- Joins a robot's forearm tube to the housing of its wrist joint, in line.
- Housing (datum: its end face): bore 74, 20 deep, outside 99. Six M5 screws come in radially 13 mm below the face and reach 8 mm inside the bore.
- Tube: drawn aluminium, 80 × 4, ending 48 mm above the face. Four 6 mm holes, 28 from its end, are meant for dowels of 6 × 14.
- An air hose of 8 and cables of 5 and 4.5 mm pass through.
- Load: 200 N m bending in any direction and 70 N m twist, reversing at every pick.
- The wrist must come off; the tube needn't. Smooth outside, people touch it.
- One per robot, 120 a year.

One end has to be undone and the other not, so they differ. Toward the wrist is a spigot of 73.96 that fills the bore, with six M5 threads. It is 19.7 long and stops 0.3 short of the floor, so the collar seats on its shoulder alone and stands square. Its bore of 49 passes hose and cables and leaves 12.5 mm of wall, in which the screws end. Under 200 N m that section sees about 6 MPa.

The tube is bonded into a seat of 80.4, 42 deep. Twist puts about 0.16 MPa on that bond. Four pressed dowels clock and centre the tube while the glue sets, and back it up later; the wall of about 10.7 there lets a 14 mm dowel fill the tube's 4 mm wall and still lie under the surface.

Inside, a cone leads from 72 to 49, so nothing catches when cables are threaded. All of this is round, so it is turned from 6061 tube, then drilled and painted. Only the outside gets paint: the spigot has just 0.04 of play in its bore, and the glue needs bare metal.

Plainly turned, the rims at 108, beside the housing, and at 114 would be sharp edges where people touch them. Both have a radius of 2; the shoulder stays flat out to about 104, so it still covers the housing's 99.

The part in CadQuery (millimetres):

```python
"""Wrist collar."""

import math
import cadquery as cq


class SMALL:
    """The plug that fits the wrist housing's bore, and its radial screws."""

    hub_d, hub_len = 74, 20
    radial_n, radial_m, radial_z = 6, 5, 13


SLIP = 0.04  # play of a pilot, off the male part
TUBE_BOND = 0.4
TIGHT = 0.02  # interference of a press fit
LEAD = 0.5  # lead-in chamfer
SPIGOT_RELIEF = 0.3  # a collar seats on its shoulder, and its spigot ends this far over the socket's floor
FORE_TUBE_D, FORE_TUBE_WALL = 80, 4
WRIST_COLLAR = ((108, 0), (114, 56), (104, 58), (100, 90))  # diameter, distance from the housing's end face
WRIST_WAY = 49
RIM_R = 2  # on the two widest rims, where people touch them
COLLAR_SEAT = 42  # the tubes are bonded in this deep
FORE_PIN = 6
PIN_LEN = 14
PIN_IN = 14


def drilled(body, n, d, r0, r1, z):
    """Radial holes from radius r0 out to r1, evenly spaced about the z axis."""
    drill = cq.Workplane("YZ", origin=(r0, 0, z)).circle(d / 2).extrude(r1 - r0)
    for k in range(n):
        body = body.cut(drill.rotate((0, 0, 0), (0, 0, 1), 360 * (k + 0.5) / n))
    return body


def spigot_collar(plug, way, steps, tube_d, tube_wall, pin):
    """A collar with a spigot of the bore way under z = 0, and a seat for the tube at its top."""
    end, tip = steps[-1][1], SPIGOT_RELIEF - plug.hub_len
    bore_r, spigot_r = way / 2, (plug.hub_d - SLIP) / 2
    seat_r, inner_r = (tube_d + TUBE_BOND) / 2, tube_d / 2 - tube_wall
    (d0, z0), (d1, z1) = steps[-2:]
    lean = math.atan2((d0 - d1) / 2, z1 - z0)

    collar = (
        cq.Workplane("XZ")
        .polyline([
            (bore_r, tip + LEAD),
            (bore_r + LEAD, tip),
            (spigot_r - 1, tip),
            (spigot_r, tip + 1),
            (spigot_r, 0),
            *[(d / 2, z) for d, z in steps[:-1]],
            (d1 / 2 + 2 * math.sin(lean), end - 2 * math.cos(lean)),
            (d1 / 2 - 2, end),
            (seat_r + LEAD, end),
            (seat_r, end - LEAD),
            (seat_r, end - COLLAR_SEAT),
            (inner_r, end - COLLAR_SEAT),
            (bore_r, 2),
        ])
        .close()
        .revolve(360, (0, 0, 0), (0, 1, 0))
    )
    collar = collar.edges("%CIRCLE").sort(lambda e: e.radius())[-2:].fillet(RIM_R)

    # Radial threads through the wall of the spigot
    collar = drilled(collar, plug.radial_n, plug.radial_m, bore_r - 1, plug.hub_d / 2 + 0.5, -plug.radial_z)

    # The collar's dowels, on its last cone
    pin_r = (d1 + (d0 - d1) * PIN_IN / (z1 - z0)) / 2 + 1
    return drilled(collar, 4, pin - TIGHT, pin_r - PIN_LEN, pin_r + 0.5, z1 - PIN_IN)


result = spigot_collar(SMALL, WRIST_WAY, WRIST_COLLAR, FORE_TUBE_D, FORE_TUBE_WALL, FORE_PIN)
```
